Under a quadcopter's motor the end of the arm meets grass and concrete, and this part cushions it from below and from the sides. The arm's pad is 4 mm thick and lies 2 mm above the craft's underside; from the motor axis, with x outboard, it has a 7 mm strut along -x, prongs at ±45° that end 17.6 mm out in 2.4 mm radii, hollows of 2.5 mm radius centred 9.4 mm out at 0° and ±90°, a lobe of 3.1 mm radius centred 6 mm out at 135° and one of 2.4 mm centred 4.5 mm out at -135°. The first lobe runs into the strut in a hollow of 1.5 mm radius, the second in one of 6 mm, and a 4.6 mm hole goes through the pad on the motor axis. Four M2 button heads, 3.5 mm across and 1.1 mm high, bear on its underside on a 9 mm circle at 45° to x, three of them in 2.2 mm slots that run on to 7.8 mm from the axis at ±45° and 135°. The need is 6,000 a year, and the part must come off with the motor screws.

It has to give on impact and spring back, so it is TPU, injection moulded as a shoe that follows the pad's outline. The floor is 2 mm thick, which brings the sole level with the craft's underside. The 1.1 mm wall rises to the pad's top face and ends on the strut, 9.6 mm from the motor axis.

The screws must clamp the arm itself and not soft plastic, so the floor has four 3.8 mm bores that let the heads through. The heads end 0.9 mm above the sole.

No extra fastener is needed. Three keys, 2.5 mm high, rise into the outer ends of the arm's slots. Their inner edges overhang the bores, so the screw heads shut them in, and taking out the screws frees the guard. The keys' top edges have 0.3 mm chamfers to find the slots. A 3 mm hole in the middle drains water.

The part in FreeCAD (millimetres):

```python
"""Right hand guard. A soft shoe under and round the motor pad, for the front right and rear left arms; z = 0 is its sole."""

import math
import FreeCAD as App
import Part
from FreeCAD import Vector

ARM_T = 4
M2_CLEAR = 2.2
STRUT_W = 7
FORK_R = 6
NECK_R = 1.5
PRONG_L, PRONG_R, LOBE_L, LOBE_R, NOTCH_L, NOTCH_R = 15.2, 2.4, 6, 3.1, 9.4, 2.5
MOTOR_PCD = 9
SLOT_END = 7.8
SLOTTED_FEET = (-45, 45, 135)
GUARD_WALL, GUARD_FLOOR, GUARD_END, GUARD_BORE, DRAIN_D = 1.1, 2, 9.6, 3.8, 3
GUARD_KEY_H, GUARD_KEY_LEAD = 2.5, 0.3  # keys that rise into the arm's slots, where the screws' heads shut them in
FEET = (45, 135, 225, 315)


def polar(radius, angle):
    return radius * math.cos(math.radians(angle)), radius * math.sin(math.radians(angle))


def band(circles):
    """The face inside a taut band that runs anticlockwise round circles (x, y, r); r < 0 is a hollow, 0 a corner."""
    normals = []
    for (x0, y0, r0), (x1, y1, r1) in zip(circles, circles[1:] + circles[:1]):
        ratio = (r0 - r1) / math.hypot(x1 - x0, y1 - y0)
        normals.append(math.atan2(y1 - y0, x1 - x0) - math.acos(round(ratio) if abs(ratio) > 1 - 1e-9 else ratio))
    on = lambda c, a: Vector(c[0] + c[2] * math.cos(a), c[1] + c[2] * math.sin(a), 0)
    edges = []
    for k, circle in enumerate(circles):
        arrive, leave = normals[k - 1], normals[k]
        if circle[2]:
            sweep = (leave - arrive) % math.copysign(math.tau, circle[2])
            edges.append(Part.Arc(on(circle, arrive), on(circle, arrive + sweep / 2), on(circle, leave)).toShape())
        start, end = on(circle, leave), on(circles[(k + 1) % len(circles)], leave)
        if (end - start).Length > 1e-4:
            edges.append(Part.LineSegment(start, end).toShape())
    return Part.Face(Part.Wire(edges))


def pad(grown=0):
    """Circles round the motor pad, x outward along the strut: from the strut's one side round both prongs to its other."""
    tips = [(*polar(MOTOR_PCD / 2, -135), PRONG_R), (*polar(PRONG_L, -45), PRONG_R), (*polar(PRONG_L, 45), PRONG_R),
            (*polar(LOBE_L, 135), LOBE_R)]
    notches = [(*polar(NOTCH_L, angle), -NOTCH_R) for angle in (-90, 0, 90)]

    def neck(lobe, radius):
        y = math.copysign(STRUT_W / 2 + radius, lobe[1])
        return lobe[0] - math.sqrt((lobe[2] + radius) ** 2 - (y - lobe[1]) ** 2), y, -radius

    row = [neck(tips[0], FORK_R), tips[0], notches[0], tips[1], notches[1], tips[2], notches[2], tips[3], neck(tips[3], NECK_R)]
    return [(x, y, r + grown) for x, y, r in row]


def pad_outline(grown=0):
    """The pad with the first stretch of its strut."""
    return band([(-GUARD_END, -STRUT_W / 2 - grown, 0), *pad(grown), (-GUARD_END, STRUT_W / 2 + grown, 0)])


def foot_slots():
    return [band([(*polar(MOTOR_PCD / 2, angle), M2_CLEAR / 2), (*polar(SLOT_END - M2_CLEAR / 2, angle), M2_CLEAR / 2)])
            for angle in SLOTTED_FEET]


guard = pad_outline(GUARD_WALL).extrude(Vector(0, 0, GUARD_FLOOR + ARM_T))
pocket = pad_outline().extrude(Vector(0, 0, ARM_T))
guard = guard.cut(pocket.translated(Vector(0, 0, GUARD_FLOOR)))
for angle in FEET:  # all four screws bear on the arm itself
    guard = guard.cut(Part.makeCylinder(GUARD_BORE / 2, GUARD_FLOOR + ARM_T, Vector(*polar(MOTOR_PCD / 2, angle), 0)))
guard = guard.cut(Part.makeCylinder(DRAIN_D / 2, GUARD_FLOOR + ARM_T))

keys = []
core = Part.makeCylinder((MOTOR_PCD + M2_CLEAR) / 2, GUARD_KEY_H, Vector(0, 0, GUARD_FLOOR))
for slot in foot_slots():
    key = slot.extrude(Vector(0, 0, GUARD_KEY_H)).translated(Vector(0, 0, GUARD_FLOOR))
    key = key.cut(core).Solids[0]
    top = [e for e in key.Edges if e.CenterOfMass.z > GUARD_FLOOR + GUARD_KEY_H - 0.01]
    keys.append(key.makeChamfer(GUARD_KEY_LEAD, top))
guard = guard.multiFuse(keys).removeSplitter()

result = guard
Part.show(result)
```
